This is the upper half of a prosthetic brake knee, used in a moving sculpture whose weak air drive makes every gram in the legs count. We build one a year.

Datum: the thigh's axis, at the height of the knee's axle.

- Above: a standard receiver with four M8 set screws. It takes a pyramid 17.5 mm square at the top, 12 mm high, tapering 14° a side, on a dome of 25 mm radius. The pyramid's root is 33 mm up.
- Below: a brake block, 24 mm wide, its top 21 mm up. The top bears only from 12 mm ahead of the axis backward; farther forward it falls away by up to 0.5 mm. It swings on an 8 mm pin with 0.04 mm of play, 19 mm ahead and 7 mm up. An M4 screw comes up through it 7 mm ahead, reaches 6 mm past its top, and must lock it.
- The lower half's ears turn about the axle, 12 mm behind the axis, with an 11 mm radius.

The axle can pull the block down with 800 N. A hand may push the knee sideways with 250 N.

Weight matters and the pyramid takes hard set screws, so I choose 7075-T6. The blank is turned with its dome and a round peg. Milling then cuts the pyramid, the slot and the side profile.

The slot is 24.2 mm wide and ends 21 mm up, where its floor is the block's seat. At 44 mm overall, two ears 9.9 mm thick remain, with a reamed 8 mm bore and 10.5 mm of radius round the pin. Behind the pin the underside slopes up to clear the lower half: it passes 12.5 mm from the axle, 1.5 mm outside the ears' sweep.

The pin has play, so the block tips about the front edge of its bearing face, 12 mm ahead of the axis. The 800 N acts 24 mm behind that edge and the locking screw only 5 mm behind it, so the screw sees about 3.8 kN. An M4 of class 8.8 carries that, with a proof load of 5.1 kN. Its thread is 7 mm deep, and the drill stops within the 12 mm between seat and pyramid root.

The part in CadQuery (millimetres):

```python
"""Brake knee head."""

import math
import cadquery as cq

PYRAMID_TOP, PYRAMID_H, PYRAMID_TAPER, PYRAMID_ROUND = 17.5, 12, 14, 21
PYRAMID_ROOT = PYRAMID_TOP - 2 * PYRAMID_H * math.tan(math.radians(PYRAMID_TAPER))
DOME_R, DOME_DEPTH, DOME_RIM = 25, 22, 17  # the centre lies DOME_DEPTH under the pyramid's root
BRAKE_TOP = 33
BRAKE_W = 24
BRAKE_HEAD_W = 44
BRAKE_SEAT_Z = 21
SWING_PIN, SWING_PIN_D, SWING_BOSS_R = (-19, 7), 8, 10.5
LOCK_SCREW_Y = -7
LOCK_SCREW_TAP = 7
LOCK_SCREW_DRILL = 9
SIDE_PLAY = 0.2
LEAD_IN = 0.5


def tangent(point, centre, radius, side):
    """Where the line from a point touches a circle, on its left (1) or right (-1) as seen from the point."""
    reach = math.dist(point, centre)
    angle = math.atan2(point[1] - centre[1], point[0] - centre[0]) - side * math.acos(radius / reach)
    return centre[0] + radius * math.cos(angle), centre[1] + radius * math.sin(angle)


def ear(points, centre, radius):
    """A closed wire that runs counterclockwise through points and closes round the underside of a boss."""
    onto, off = tangent(points[-1], centre, radius, -1), tangent(points[0], centre, radius, 1)
    return (
        cq.Workplane("YZ")
        .polyline([off, *points, onto])
        .threePointArc((centre[0], centre[1] - radius), off)
        .close()
    )


def dome_z(radius):
    """Height of the dome at a radius, from the pyramid's root."""
    return math.sqrt(DOME_R**2 - radius**2) - DOME_DEPTH


DOME_FLAT = math.sqrt(DOME_R**2 - DOME_DEPTH**2)


def knee_blank(root, flank, end):
    """A knee half as turned: the pyramid's peg, its dome, and a flank (r, z) out to the bar."""
    peg, top = PYRAMID_ROUND / 2, root + PYRAMID_H
    rim = (DOME_RIM, root + dome_z(DOME_RIM))
    middle = (DOME_FLAT + DOME_RIM) / 2
    return (
        cq.Workplane("XZ")
        .moveTo(0, top)
        .lineTo(peg, top)
        .lineTo(peg, root)
        .lineTo(DOME_FLAT, root)
        .threePointArc((middle, root + dome_z(middle)), rim)
        .polyline([(flank[0][0], rim[1]), *flank, (flank[-1][0], end), (0, end)], includeCurrent=True)
        .close()
        .revolve(360, (0, 0, 0), (0, 1, 0))
    )


def pyramid_cut(root):
    """What is milled from the peg to leave the pyramid."""
    pyramid = (
        cq.Workplane("XY", origin=(0, 0, root))
        .rect(PYRAMID_ROOT, PYRAMID_ROOT)
        .workplane(offset=PYRAMID_H)
        .rect(PYRAMID_TOP, PYRAMID_TOP)
        .loft(combine=True)
    )
    return cq.Workplane("XY", origin=(0, 0, root)).circle(PYRAMID_ROUND).extrude(PYRAMID_H).cut(pyramid)


def knee_plan(wide, front, back, front_r, back_r):
    return (
        cq.Workplane("XY", origin=(0, (front + back) / 2, 0))
        .box(wide, back - front, 200)
        .edges("|Z and <Y")
        .fillet(front_r)
        .edges("|Z and >Y")
        .fillet(back_r)
    )


def axle_bore(at, d, wide):
    """A cross bore, countersunk at both mouths."""
    half = [(wide / 2 - LEAD_IN, d / 2), (wide / 2 + 1, d / 2 + LEAD_IN + 1), (wide / 2 + 1, 0)]
    return (
        cq.Workplane("XY", origin=(0, *at))
        .polyline([(-x, r) for x, r in reversed(half)] + half)
        .close()
        .revolve(360, (0, 0, 0), (1, 0, 0))
    )


side = ear([(21, BRAKE_SEAT_Z), (21, 50), (-24, 50), (-24, 27)], SWING_PIN, SWING_BOSS_R).extrude(100, both=True)
slot = cq.Workplane("XY", origin=(0, 0, BRAKE_SEAT_Z - 25)).box(BRAKE_W + SIDE_PLAY, 100, 50)

# tapped length, then the pointed core hole
lock_screw = (
    cq.Workplane("XZ", origin=(0, LOCK_SCREW_Y, BRAKE_SEAT_Z))
    .polyline([
        (0, 0),
        (4 / 2, 0),
        (4 / 2, LOCK_SCREW_TAP),
        (3.3 / 2, LOCK_SCREW_TAP),
        (3.3 / 2, LOCK_SCREW_DRILL),
        (0, LOCK_SCREW_DRILL + 0.3 * 3.3),
    ])
    .close()
    .revolve(360, (0, 0, 0), (0, 1, 0))
)

head = (
    knee_blank(BRAKE_TOP, [(19, 27), (37, 10)], -4)
    .intersect(knee_plan(BRAKE_HEAD_W, -30, 19.5, 9, 17))
    .intersect(side)
    .cut(pyramid_cut(BRAKE_TOP))
    .cut(slot)
    .cut(axle_bore(SWING_PIN, SWING_PIN_D, BRAKE_HEAD_W))
    .cut(lock_screw)
)

result = head
```
